Please design the piece that holds one cuvette, 12.4 to 12.6 mm square and 45 tall, upright in a beam. Origin on its axis at the seat plane, z up, sizes in mm.

The beam, 4 wide and 8 high, runs along y at z 19.5, 8.5 above the cuvette's underside. Clear width by standard is 12.65 to 13.0; leave 12 free to grip.

The base has seats at z 0 beyond y ±6.5, in a recess 31.9 wide, from x 9 to radius 61.1 about x 50.3. At y ±11, 6.7 bores lead to 6.1 locating holes (z -6.5 to -8.5), the one at y 11 slotted to 6.7 along y, with 2.9 screws from below.

A 0.2 x 2.6 leaf spring, screwed at z 2.6 on the axis, rises at 225°, 10.4 out, to z 37 and presses with 2.9 N.

Expect 50 N along x at the mouth. Spilled ethanol must drain downward. 5,000 yearly.

The beam fixes the floor: 19.5 - 8.5 puts it at z 11. With the mouth at z 39.5 the pocket is 28.5 mm deep, which leaves 16.5 mm of cuvette to grip.

The spring pushes along the diagonal, so the two walls opposite it locate. Each has two ribs with upright crests, 11 mm apart, because the walls themselves need half a degree of draft. Clear width is 12.70 to 12.95 mm. The windows are 6.5 × 10.5 mm.

The leaf lies in a channel in the corner, open at the bottom, which also drains the pocket. Under the floor the plinth is hollow round the boss for the spring's screw.

Two 6.0 mm posts locate the foot. They end 0.3 mm above the holes' floors, so the screws pull the foot onto its seats.

I mould it in black PBT-GF30, for stiffness and resistance to ethanol. Corners inside the plinth are rounded, since the filled resin cracks from notches.

CAD program (CadQuery, mm):

```python
"""Tower."""

import math
import cadquery as cq

WALL = 2.2
THIN_WALL = 1.6
DRAFT = 1
FINE_DRAFT = 0.5
DISC_R = 62.5
SEAM_Z = 9
EDGE_R = 0.7
TOWER_X = -50.3
FOOT_W = 31
FOOT_R = 60.7
FOOT_X = 41.7
RECESS_Z = 15.5
FOOT_T = 2.2
POST_Y, POST_D, POST_CHAMFER, POST_END_GAP = 11, 6, 0.3, 0.3
COLLAR_Z = SEAM_Z
CUVETTE_W = 12.5
TOWER_W, TOWER_H, TOWER_BEVEL, BEVEL_R = 16.8, 39.5, 1.5, 1.5
EAR_ANGLE, EAR_REACH, EAR_FOOT_W, EAR_TOP_W = 225, 11.7, 4.8, 7.4
POCKET_W, POCKET_R = 13.4, 0.6  # standard cuvette holder: 12.7 to 12.95 clear of the datum ribs
LEAD_IN, MOUTH_H, MOUTH_ANGLE = 0.5, 1.8, 30
WINDOW_W, WINDOW_H, WINDOW_R, WINDOW_Z = 6.5, 10.5, 2.6, 19.5
BEAM_H = 8.5  # standard beam height above the floor
FLOOR_Z = WINDOW_Z - BEAM_H
PLINTH_H = FLOOR_Z - THIN_WALL
PLINTH_R, CEILING_R, BOSS_ROOT_R = 1, 0.85, 0.4  # half the wall in the plinth's corners, a quarter at its boss
DATUM_R, DATUM_TOP_R, DATUM_PITCH = 1.2, 0.8, 11  # the ribs bear outside the cuvette's clear width
CHANNEL_REACH, CHANNEL_TOP_W = 10.7, 5
CHANNEL_FROM, CHANNEL_FOOT_W = 6, 3
CHANNEL_BACK = 10.4  # where the spring's leg bears, at the floor
LEAF_T = 0.2
EYE_Z = 2.4
TOWER_PILOT_D = 2.5
BOSS_D = 6
BOSS_Z = 7


def lean(height, angle):
    """How far a drafted face moves sideways over that height."""
    return height * math.tan(math.radians(angle))


def level(z):
    return cq.Workplane("XY", origin=(0, 0, z))


def rounded_square(width, radius):
    return cq.Sketch().rect(width, width).vertices().fillet(radius)


def foot_outline():
    """The tower's foot, drawn about the round base's axis (x 50.3): straight on three sides, and following the base's rim."""
    return (
        cq.Sketch()
        .circle(FOOT_R)
        .push([(-FOOT_X - DISC_R / 2, 0)])
        .rect(DISC_R, FOOT_W, mode="i")
        .reset()
        .vertices()
        .fillet(EDGE_R)
    )


def diagonal(z, start, end, width):
    """A rectangle at that height, along the tower's diagonal."""
    return (
        level(z)
        .transformed(rotate=(0, 0, EAR_ANGLE))
        .moveTo((start + end) / 2, 0)
        .rect(end - start, width)
    )


def diagonal_loft(bottom, top):
    return cq.Workplane(obj=cq.Solid.makeLoft([bottom.val(), top.val()], True))


def datum_rib():
    """A round, tapered rib with one upright line of crest, which keeps the cuvette square to the beam."""
    return (
        level(FLOOR_Z)
        .moveTo(DATUM_R, 0)
        .circle(DATUM_R)
        .workplane(offset=TOWER_H - FLOOR_Z)
        .moveTo(DATUM_TOP_R, 0)
        .circle(DATUM_TOP_R)
        .loft(ruled=True)
    )


def tower_pocket():
    """The room for cuvette and spring, its floor flat out to the walls. The spring's channel runs on through the floor, and drains it."""
    pocket = (
        level(TOWER_H)
        .placeSketch(rounded_square(POCKET_W, POCKET_R))
        .extrude(FLOOR_Z - TOWER_H, taper=FINE_DRAFT)
    )
    pocket = pocket.union(diagonal_loft(
        diagonal(PLINTH_H, CHANNEL_FROM, CHANNEL_BACK, CHANNEL_FOOT_W),
        diagonal(TOWER_H, CHANNEL_FROM - WALL, CHANNEL_REACH, CHANNEL_TOP_W),
    ))
    # Two datum ribs on each of the walls that face the spring
    for angle in (0, 90):
        for y in (-DATUM_PITCH / 2, DATUM_PITCH / 2):
            rib = datum_rib().translate((CUVETTE_W / 2, y, 0))
            pocket = pocket.cut(rib.rotate((0, 0, 0), (0, 0, 1), angle))
    # Lead-in
    mouth = (
        level(TOWER_H)
        .placeSketch(rounded_square(POCKET_W + 2 * LEAD_IN, POCKET_R + LEAD_IN))
        .extrude(-MOUTH_H, taper=MOUTH_ANGLE)
    )
    return pocket.union(mouth)


def tower_window():
    return level(WINDOW_Z).box(WINDOW_W, 2 * TOWER_W, WINDOW_H).edges("|Y").fillet(WINDOW_R)


def tower_plinth():
    """The hollow under the pocket's floor, round the boss for the spring's eye."""
    grow = lean(PLINTH_H, FINE_DRAFT)
    boss = level(PLINTH_H).circle(BOSS_D / 2).extrude(EYE_Z + LEAF_T - PLINTH_H, taper=FINE_DRAFT)
    channel = diagonal(
        0, CHANNEL_FROM - grow, CHANNEL_BACK + grow, CHANNEL_FOOT_W + 2 * grow
    ).extrude(PLINTH_H, taper=FINE_DRAFT)
    pilot = level(0).circle(TOWER_PILOT_D / 2).extrude(PLINTH_H)
    return (
        level(0)
        .placeSketch(rounded_square(POCKET_W, PLINTH_R))
        .extrude(PLINTH_H, taper=FINE_DRAFT)
        .faces(">Z")
        .edges()
        .fillet(CEILING_R)
        .cut(boss)
        .faces(">Z")
        .edges(cq.selectors.NearestToPointSelector((0, 0, PLINTH_H)))
        .fillet(BOSS_ROOT_R)
        .union(channel)
        .union(pilot)
    )


def post():
    """A dowel with a pilot hole for its screw, hanging from z = 0."""
    end, radius = BOSS_Z + POST_END_GAP - RECESS_Z, POST_D / 2
    dowel_top, bore = COLLAR_Z - RECESS_Z, TOWER_PILOT_D / 2
    return (
        cq.Workplane("XZ")
        .polyline([
            (bore, 0),
            (radius + lean(-dowel_top, FINE_DRAFT), 0),
            (radius, dowel_top),
            (radius, end + POST_CHAMFER),
            (radius - POST_CHAMFER, end),
            (bore, end),
        ])
        .close()
        .revolve(360, (0, 0, 0), (0, 1, 0))
    )


outline = (
    cq.Sketch()
    .rect(TOWER_W, TOWER_W)
    .vertices("<Y")
    .chamfer(TOWER_BEVEL)
    .reset()
    .vertices(">(1,-1,0)")
    .fillet(BEVEL_R)
)
tower = level(FOOT_T).placeSketch(outline).extrude(TOWER_H - FOOT_T, taper=FINE_DRAFT)
ear = diagonal_loft(
    diagonal(FOOT_T, 0, EAR_REACH, EAR_FOOT_W),
    diagonal(TOWER_H, 0, EAR_REACH, EAR_TOP_W),
)
foot = (
    cq.Workplane("XY", origin=(-TOWER_X, 0, FOOT_T))
    .placeSketch(foot_outline())
    .extrude(-FOOT_T, taper=DRAFT)
)
tower = (
    tower.union(ear)
    .union(foot)
    .cut(tower_pocket())
    .cut(tower_plinth())
    .cut(tower_window())
)
# Posts, which end short of the locating holes' floors so that the screws pull the foot onto its seats
for y in (-POST_Y, POST_Y):
    tower = tower.union(post().translate((0, y, 0)))

result = tower
```
